This part closes the underside of a pool cleaner's head: it gathers water from the suction mouth and leads it into a tube that leans forward at 45 degrees. From the floor (z = 0, y forward), two flexible discs, with a 70 by 48 mm mouth centred at y = −7, press against it at z = 17, and four snap tabs come up through windows of 6.2 by 16 mm at x = ±86.6, y = −21 and 6.5, and hook at z = 20.2. The body's end face is square to the tube and crosses its axis at y = −7, z = 32, round a 46 mm nose; the body's side bosses face outward at x = ±48.6 and take 3.5 mm screws at y = 4 and 14.5, z = 29. A 23 mm badge with a central snap faces backward at y = −48.6, z = 40, a hood passes over at z = 59 and has lugs 3 mm thick that sit on the same side screws, right under their heads, and a keel starts at y = 31.4. A blocked mouth draws 0.4 bar; the part lives in chlorine and sun, and 60,000 are made yearly.

Sun and chlorinated water point to ASA, and the closed, curved shape to injection moulding. A plate 3 mm thick fills the space from the discs at z = 17 to the tabs' hooks, with 0.2 mm of play. It ends at y = 31, clear of the keel.

A hump with 2.5 mm walls rises from the plate as the suction chamber; its curvature stiffens it against 0.4 bar. Its front is cut off at 45 degrees to meet the body, with an opening 50 by 41 mm in plan that clears the tube's nose. A dome at the rear, topping out near z = 56, carries the badge in a 23.2 mm recess with a slot for its snap. A slide from the rear forms both, and frees the dome where it overhangs the plate.

Two upright lugs, 3 mm thick at the screws, lie against the body's bosses, and side slides form their 3.9 mm holes. Open pockets at both ends leave the tabs' heads free to be pressed in from the side.

The part in CadQuery (millimetres):

```python
"""Apron. Origin and axes are the brief's, but in the names and comments below "front" means toward -y and "rear" toward +y."""

import math
import cadquery as cq

LEAN = 45
INLET_Z = 39
TUBE_AXIS = (0, math.cos(math.radians(LEAN)), math.sin(math.radians(LEAN)))
TUBE = cq.Plane(origin=(0, 0, INLET_Z), xDir=(-1, 0, 0), normal=TUBE_AXIS)
WALL = 2.5
SHEET = 2
SOLE_TOP = 13
APRON_Z = SOLE_TOP + 2 * SHEET
APRON_REAR = 31  # apron and slotted disc end here, clear of the keel's foot
APRON_T = 3
APRON_TOP = APRON_Z + APRON_T
APRON_EDGE = [(0, -53), (35, -49.5), (68, -41), (96, -29)]
HUMP = (-12, 75, 36.5, 30)  # middle y, half width, half length, height
EYE = (-26, 36, 41, 24, 21)  # middle y, middle z, half width, half length, half height
BADGE_D, BADGE_PRONG_W = 23, 3.6
BADGE_PRONG_X = 3
BADGE_PLACE = (0, -48.6, 40)
END_WALL = (21, 37)  # front face y, top z
POCKET_RIBS = (73, 78.5)
INLET = (-4.5, 25, 20.5)  # middle y, half width, half length
TAB_YS = (-21, 6.5)
TAB_WINDOW = (86.6, 6.2, 16)  # middle x, width, length
LUG_X, LUG_T, LUG_TOP, LUG_DRAFT = 48.6, 3, 35, 0.018
SIDE_SCREWS = [(4, 29), (14.5, 29)]  # y, z
BODY_FOOT = -10


def apron_outline(z, grow):
    """The apron's edge at a height: a curve along the front, straight sides and rear; grown outward."""
    left = [(-x, y) for x, y in APRON_EDGE[:0:-1]]
    front = left + APRON_EDGE
    side = APRON_EDGE[-1][0]
    ring = [cq.Vector(x, y, 0) for x, y in front + [(side, APRON_REAR), (-side, APRON_REAR)]]
    up = cq.Vector(0, 0, 1)
    moved = []
    for a, b, c in zip(ring[-1:] + ring, ring, ring[1:] + ring[:1]):
        m = (b - a).normalized().cross(up)
        n = (c - b).normalized().cross(up)
        p = b + (m + n) * (grow / (1 + m.dot(n)))
        moved.append((p.x, p.y))
    return (
        cq.Workplane("XY", origin=(0, 0, z))
        .spline(moved[: len(front)])
        .lineTo(*moved[-2])
        .lineTo(*moved[-1])
        .close()
        .val()
    )


def ellipse(a, b, y, z):
    """A level section."""
    return cq.Wire.makeEllipse(a, b, cq.Vector(0, y, z), cq.Vector(0, 0, 1), cq.Vector(1, 0, 0))


def oval(a, b, y, z, n):
    """A level section, fuller than an ellipse for n over 2."""

    def bent(v):
        return 0.0 if abs(v) < 1e-9 else math.copysign(abs(v) ** (2 / n), v)

    turns = [k * math.pi / 8 for k in range(16)]
    points = [cq.Vector(a * bent(math.sin(t)), y + b * bent(math.cos(t)), z) for t in turns]
    edge = cq.Edge.makeSpline(points, periodic=True, parameters=list(range(17)))
    return cq.Wire.assembleEdges([edge])


def hump(inset):
    y, a, b, high = HUMP
    levels = [(-4, 1.02), (0, 1), (0.3 * high, 0.94), (0.6 * high, 0.82), (0.82 * high, 0.63), (0.95 * high, 0.38), (high, 0.15)]
    sections = [
        oval((a - inset) * f, (b - inset) * f, y, APRON_TOP + h - inset * max(h, 0) / high - 0.5, 2.6)
        for h, f in levels
    ]
    return cq.Workplane(obj=cq.Solid.makeLoft(sections))


def eye(inside=False):
    y, z, a, b, c = EYE
    if inside:
        rows = [(APRON_Z - 2, 0.82), (z + 4, 0.8), (z + 10, 0.72), (z + 15, 0.5), (z + 18, 0.15)]
    else:
        rows = [(z + c * math.sin(t), math.cos(t)) for t in (math.radians(d) for d in (-56, -38, -19, 0, 20, 40, 60, 80))]
    return cq.Workplane(obj=cq.Solid.makeLoft([ellipse(a * f, b * f, y, h) for h, f in rows], inside))


def behind(station):
    """All that lies up the tube from a station."""
    return cq.Workplane(TUBE).workplane(offset=station).rect(300, 300).extrude(200)


def lug_face(n, z):
    """Where the faces of body, apron lug and the hood's lug meet (n = 0, 1)."""
    return LUG_X + n * LUG_T + LUG_DRAFT * (z - SIDE_SCREWS[0][1]) * (1, -1)[n]


def badge_cone(d0, d1, z0, z1):
    """A cone on the badge's axis, between two stations toward the front."""
    x, y, z = BADGE_PLACE
    return cq.Workplane(
        obj=cq.Solid.makeCone(d0 / 2, d1 / 2, z1 - z0, cq.Vector(x, y - z0, z), cq.Vector(0, -1, 0))
    )


def apron_room():
    """The suction mouth under the hump."""
    z = BADGE_PLACE[2]
    nook_end = (
        cq.Workplane("YZ")
        .polyline([(-45.9, 10), (-45.2, 60), (-20, 60), (-20, 10)])
        .close()
        .extrude(120, both=True)
    )
    nook = (
        cq.Workplane("XZ", origin=(0, -30, 0))
        .moveTo(-10.6, APRON_Z - 2)
        .lineTo(10.6, APRON_Z - 2)
        .lineTo(10.2, z + 1)
        .spline([(7.2, z + 7.6), (0, z + 10.4), (-7.2, z + 7.6), (-10.2, z + 1)], includeCurrent=True)
        .close()
        .extrude(20)
        .intersect(nook_end)
    )
    return hump(WALL).union(eye(True)).union(nook).cut(behind(BODY_FOOT - WALL))


def badge_seat():
    """The badge's recess, and the slot for its prongs."""
    x, y = BADGE_PRONG_X + 0.05, BADGE_PRONG_W / 2 + 0.15
    slot = (
        cq.Workplane("XZ", origin=BADGE_PLACE)
        .workplane(offset=-8)
        .rect(2 * (x - 0.05), 2 * (y - 0.05))
        .workplane(offset=8)
        .rect(2 * (x + 0.03), 2 * (y + 0.03))
        .loft(ruled=True)
    )
    return badge_cone(BADGE_D + 0.2, BADGE_D + 0.6, 0, 12).union(slot)


def end_wall(inset):
    """The right end wall's outline, drawn in by its draft."""
    front, rear = END_WALL[0], APRON_REAR - 1.2
    return [
        (LUG_X + 1 + inset, front + inset),
        (94.5 - inset, front + inset),
        (94.5 - inset, rear - inset),
        (91.3 + inset, rear - inset),
        (91.3 + inset, front + 3.2 - inset),
        (LUG_X + 1 + inset, front + 3.2 - inset),
    ]


def apron_top():
    """The apron's outside, before its room, badge seat and side holes; the upper mould half forms it, with a slide at -y under the badge's overhang."""
    front, top = END_WALL
    root = APRON_Z + 1
    levels = [(APRON_Z, 0), (APRON_TOP - 1.2, -0.05), (APRON_TOP, -4.6)]
    plate = cq.Workplane(obj=cq.Solid.makeLoft([apron_outline(z, grow) for z, grow in levels], True))

    below = cq.Workplane("XY", origin=(0, 0, root - 20)).rect(300, 300).extrude(20)
    dome = hump(0).union(eye()).cut(behind(BODY_FOOT)).cut(below)

    lugs = (
        cq.Workplane("XZ", origin=(0, front + 1.5, 0))
        .polyline([
            (lug_face(0, root), root),
            (lug_face(1, root), root),
            (lug_face(1, LUG_TOP), LUG_TOP),
            (lug_face(0, LUG_TOP), LUG_TOP),
        ])
        .close()
        .extrude(front + 12.5)
        .mirror("YZ", union=True)
    )
    walls = (
        cq.Workplane("XY", origin=(0, 0, root))
        .polyline(end_wall(0))
        .close()
        .workplane(offset=top - root)
        .polyline(end_wall(0.3))
        .close()
        .loft(ruled=True)
        .mirror("YZ", union=True)
    )
    pocket_ribs = (
        cq.Workplane("XY", origin=(0, 0, root))
        .pushPoints([(side * x, -26.5) for side in (1, -1) for x in POCKET_RIBS])
        .rect(2.6, 13)
        .extrude(31 - root, taper=math.degrees(math.atan(0.25 / (31 - root))))
    )
    cross_ribs = (
        cq.Workplane("XY", origin=(0, 0, root))
        .pushPoints([(79.25, -7.25), (-79.25, -7.25)])
        .rect(22.5, 2.5)
        .extrude(24 - root, taper=math.degrees(math.atan(0.15 / (24 - root))))
    )

    inlet = cq.Workplane("XY", origin=(0, INLET[0], APRON_Z - 1)).ellipse(*INLET[1:]).extrude(40)
    tab_windows = (
        cq.Workplane("XY", origin=(0, 0, APRON_Z - 1))
        .pushPoints([(side * TAB_WINDOW[0], y) for side in (1, -1) for y in TAB_YS])
        .rect(*TAB_WINDOW[1:])
        .extrude(40)
    )
    return (
        plate.union(dome)
        .union(badge_cone(BADGE_D + 3.8, BADGE_D + 3, -14, 1.2))
        .union(lugs)
        .union(walls)
        .union(pocket_ribs)
        .union(cross_ribs)
        .cut(inlet)
        .cut(tab_windows)
    )


def side_holes(x0, x1):
    return (
        cq.Workplane("YZ", origin=(x0, 0, 0))
        .pushPoints(SIDE_SCREWS)
        .circle(3.9 / 2)
        .extrude(x1 - x0)
        .mirror("YZ", union=True)
    )


result = apron_top().cut(apron_room()).cut(badge_seat()).cut(side_holes(LUG_X - 1, 60))
```
